This part is half the body of a small electronics case. A second, identical part, turned over about the long axis, closes it. 

- Flat plates, 25.3 mm square with R2 corners, close both ends, 50 mm apart. They must cover the body's outline.
- Each plate is held by two M2.5 screws into this half, 9.5 mm either side of centre and 9.5 mm from the seam. They reach 6.6 mm in and pull 500 N each. Their 90° heads are still 2.7 mm across at the end face.
- The halves must locate each other sideways, part by a straight lift, and show which way round they go.
- Carry a 1.6 mm board, 21.4 mm wide, at two heights, with 3 mm free beneath its middle 12 mm.
- Bear 100 N on the outer flat face and spread 1.5 W of heat.
- Dry indoor use, black, 100,000 a year.

Aluminium spreads the heat, and all but the threaded ends can run the full length, so I extrude 6063-T6 through a solid die, saw it and anodise it black.

A 0.8 mm tongue on one wall and a 1.1 mm socket in the other let it mate with its copy. The 0.3 mm of play covers the extrusion's scatter. The socket's lips thicken the wall to 2.7 mm, and the board slots are the steps back to 1.5 mm: two pairs, 2 mm wide and 22 mm across their floors. The lower pair rests on the screw bosses, 4 mm above the case floor.

The screw channels come from the die at the 2.05 mm core size, slit 1.3 mm wide so that no mandrel is needed. They are tapped 8 mm deep, with 3.2 mm mouths to clear the screw heads. Five grooves on one side, and two with a flute on the other, tell the walls apart.

The model, in CadQuery:

```python
"""Shell."""

import cadquery as cq

SIZE = 25
LENGTH = 50
CORNER_R = 2
HALF = SIZE / 2
WALL = 1.5
FLOOR = 1.5
INNER_R = 0.4  # corners of the die inside the shell
SEAM_R = 0.2
FINE_R = 0.1  # edges of the grooves, the flute and the panel
PANEL_W = 20
PANEL_DEPTH = 0.25
GROOVE_W = 1
GROOVE_DEPTH = 0.3
GROOVE_FIRST = 2.5
GROOVE_PITCH = 1.5
GROOVES_PLAIN_SIDE = 5
GROOVES_FLUTE_SIDE = 2
FLUTE_FROM = 5.5
FLUTE_W = 3.5
FLUTE_DEPTH = 0.6
TONGUE_W = 0.8
TONGUE_H = 0.9
SEAM_PLAY = 0.3  # outlasts the die's scatter and the anodic layer
LIP = 0.8
RAIL_W = TONGUE_W + SEAM_PLAY + 2 * LIP
THREAD_D = 2.5
THREAD_PITCH = 0.45
SCREW_PITCH = 19
CORE_D = THREAD_D - THREAD_PITCH
BOSS_R = 2.5
SLIT_W = 1.3
SLIT_ANGLE = 45
TAP_DEPTH = 8
MOUTH_D = 3.2  # clears the cone of the head
CHANNELS = [(side * SCREW_PITCH / 2, -SCREW_PITCH / 2) for side in (-1, 1)]
SLOT_W = 2
SLOT_RIB = 0.9
SLOT_PAIRS = 2
LEDGE = SCREW_PITCH / 2 - BOSS_R


def shell_body():
    """The extruded profile, open side up, with the seam on z = 0."""
    profile = cq.Workplane("YZ", origin=(-LENGTH / 2, 0, 0))

    slots = [(0, n * (SLOT_W + SLOT_RIB) - LEDGE + SLOT_W / 2) for n in range(SLOT_PAIRS)]
    cavity = (
        profile.moveTo(0, -(HALF - FLOOR) / 2)
        .rect(SIZE - 2 * RAIL_W, HALF - FLOOR)
        .extrude(LENGTH)
        .union(profile.pushPoints(slots).rect(SIZE - 2 * WALL, SLOT_W).extrude(LENGTH))
        .cut(profile.pushPoints(CHANNELS).rect(2 * BOSS_R, 2 * BOSS_R).extrude(LENGTH))
    )
    below_seam = cq.selectors.BoxSelector((-1, -HALF, -HALF), (1, HALF, -SEAM_R))
    boss_corners = cq.selectors.BoxSelector((-1, -LEDGE - 1, -LEDGE - 1), (1, LEDGE + 1, -LEDGE + 1))
    cavity = cavity.edges("|X").edges(below_seam - boss_corners).fillet(INNER_R)
    cavity = cavity.edges("|X").edges(boss_corners).fillet(BOSS_R)

    body = (
        profile.moveTo(0, -HALF / 2)
        .rect(SIZE, HALF)
        .extrude(LENGTH)
        .edges("|X and <Z")
        .fillet(CORNER_R)
        .cut(cavity)
    )

    # Screw channels, slit toward the middle of the case
    for side, at in zip((-1, 1), CHANNELS):
        channel = profile.transformed(rotate=(0, 0, 90 + side * SLIT_ANGLE), offset=(at[0], at[1], 0))
        body = body.cut(channel.circle(CORE_D / 2).extrude(LENGTH))
        body = body.cut(channel.moveTo(BOSS_R, 0).rect(2 * BOSS_R, SLIT_W).extrude(LENGTH))
    body = body.faces("|(0,1,1) or |(0,1,-1)").edges("|X").fillet(INNER_R)

    # Tongue and socket
    tongue = profile.moveTo(HALF - RAIL_W / 2, TONGUE_H / 2).rect(TONGUE_W, TONGUE_H).extrude(LENGTH)
    socket = (
        profile.moveTo(RAIL_W / 2 - HALF, -(TONGUE_H + SEAM_PLAY) / 2)
        .rect(TONGUE_W + SEAM_PLAY, TONGUE_H + SEAM_PLAY)
        .extrude(LENGTH)
    )
    body = (
        body.union(tongue)
        .cut(socket)
        .edges("|X")
        .filter(lambda e: e.Center().z > -TONGUE_H - 2 * SEAM_PLAY)
        .fillet(SEAM_R)
    )

    # Grooves, flute and panel
    grooves = [
        (side * HALF, -GROOVE_FIRST - n * GROOVE_PITCH)
        for side, count in ((-1, GROOVES_PLAIN_SIDE), (1, GROOVES_FLUTE_SIDE))
        for n in range(count)
    ]
    flute = (
        profile.moveTo(HALF, -FLUTE_FROM - FLUTE_W)
        .threePointArc((HALF - FLUTE_DEPTH, -FLUTE_FROM - FLUTE_W / 2), (HALF, -FLUTE_FROM))
        .close()
        .extrude(LENGTH)
    )
    body = (
        body.cut(profile.pushPoints(grooves).rect(2 * GROOVE_DEPTH, GROOVE_W).extrude(LENGTH))
        .cut(flute)
        .edges("|X")
        .filter(
            lambda e: abs(e.Center().y) > HALF - 2 * GROOVE_DEPTH
            and -FLUTE_FROM - FLUTE_W - FINE_R < e.Center().z < -GROOVE_FIRST + GROOVE_W
        )
        .fillet(FINE_R)
    )
    return (
        body.cut(profile.moveTo(0, -HALF).rect(PANEL_W, 2 * PANEL_DEPTH).extrude(LENGTH))
        .edges("|X")
        .filter(
            lambda e: abs(e.Center().y) < PANEL_W / 2 + FINE_R
            and e.Center().z < -HALF + 2 * PANEL_DEPTH
        )
        .fillet(FINE_R)
    )


shell = shell_body()
for end in ("<X", ">X"):
    shell = (
        shell.faces(end)
        .workplane(origin=(0, 0, 0))
        .pushPoints(CHANNELS)
        .cskHole(THREAD_D, MOUTH_D, 90, TAP_DEPTH)
    )

result = shell
```
